Solder wire leaves the feeder's drive downwards and has to be led into a plastic tube, past a switch that should notice a jam. Design the block that does this; 300 a year.

Datum: the mounting plate's face, level with the drive's nip. The wire, 0.3 to 1.5 mm thick, runs 18.5 mm out from the plate. The plate has M3 clearance holes 39 and 48 mm below the nip, on the wire's line. A brass nozzle with a 4.02 mm stem, 7 mm long, is pressed in from above, its collar seating 16 mm below the nip. The slotted switch is fixed to the plate 28 mm below the nip. It is 7 mm high, stands 22 mm out, and its beam crosses the wire. The tube's fitting has an M5 thread 4 mm long and screws in from below. The drive can push with 35 N.

Wire pushed against a blockage bows where it is least supported, so the longest free span must lie at the switch. The block is a C that reaches round the switch. Its upper arm holds the nozzle, which ends 23 mm below the nip, and the wire is caught again at 41 mm. That leaves 18 mm free with the beam inside it.

I profile it from the side in 6061, 12 mm wide. The window clears the switch by 1.5 mm above and below and 2 mm in front, and a 5 mm spine joins the arms. Nozzle seat, 2.5 mm wire way and M5 port are made in line in one jig, since a step between them would catch fine wire. Two M3 threads 9 mm deep hold it.

The weak spot is thick wire: at 1.5 mm it is too stiff to bow over 18 mm at 35 N, so the drive may stall first. Both ends of the range need a trial.

The part in FreeCAD (millimetres):

```python
"""Outlet block. Bridges the jam switch: wire that is pushed against a blockage further on is meant to buckle in this, its longest free span, and leave the beam."""

import FreeCAD as App
import Part
from FreeCAD import Vector

Y, Z = Vector(0, 1, 0), Vector(0, 0, 1)


def both(half, middle=0):
    return middle - half, middle + half


PITCH = {2: 0.4, 3: 0.5, 4: 0.7, 5: 0.8, 6: 1, 8: 1.25}  # ISO 261 coarse
WIRE_Y = -18.5
OUTLET_SCREWS = [Vector(0, 0, -39), Vector(0, 0, -48)]
JAM_SENSOR_Z, JAM_GAP = -28, 18
TUBE_PORT = Vector(0, WIRE_Y, -54)


def prism(corners, ends):
    """Extrudes a profile through corners (y, z) or (y, z, radius) between two places on x."""
    points = [Vector(min(ends), c[0], c[1]) for c in corners]
    face = Part.Face(Part.makePolygon(points + points[:1]))
    solid = face.extrude(Vector(abs(ends[1] - ends[0]), 0, 0))
    middle = sum(ends) / 2
    for radius in sorted({c[2] for c in corners if len(c) > 2}):
        spots = [Vector(middle, c[0], c[1]) for c in corners if len(c) > 2 and c[2] == radius]
        edges = [e for e in solid.Edges if any(e.CenterOfMass.distanceToPoint(p) < 1e-4 for p in spots)]
        solid = solid.makeFillet(radius, edges)
    return solid


def drill(solid, points, out, d, depth):
    """Holes from points on a face that looks along out."""
    for p in points:
        solid = solid.cut(Part.makeCylinder(d / 2, depth, p, -out))
    return solid


def tap(solid, points, out, m, depth):
    solid = drill(solid, points, out, m, depth)
    return drill(solid, points, out, round(m - PITCH[m], 1), depth + 2 * PITCH[m])


low, high = both(5, JAM_SENSOR_Z)
floor = high - JAM_GAP
window = [(0, low), (-13, low), (-13, floor, 2.5), (-24, floor, 2.5), (-24, high, 2.5), (-12, high)]
outlet = prism([(0, -54), *window, (-12, -16), (-29, -16, 2), (-29, -54, 2)], both(6))
outlet = drill(outlet, [Vector(0, WIRE_Y, -16)], Z, 4, -16 - high)
outlet = drill(outlet, [TUBE_PORT], -Z, 2.5, floor - TUBE_PORT.z)
outlet = tap(outlet, [TUBE_PORT], -Z, 5, 5.5)
outlet = tap(outlet, OUTLET_SCREWS, Y, 3, 9)

result = outlet
Part.show(result)
```
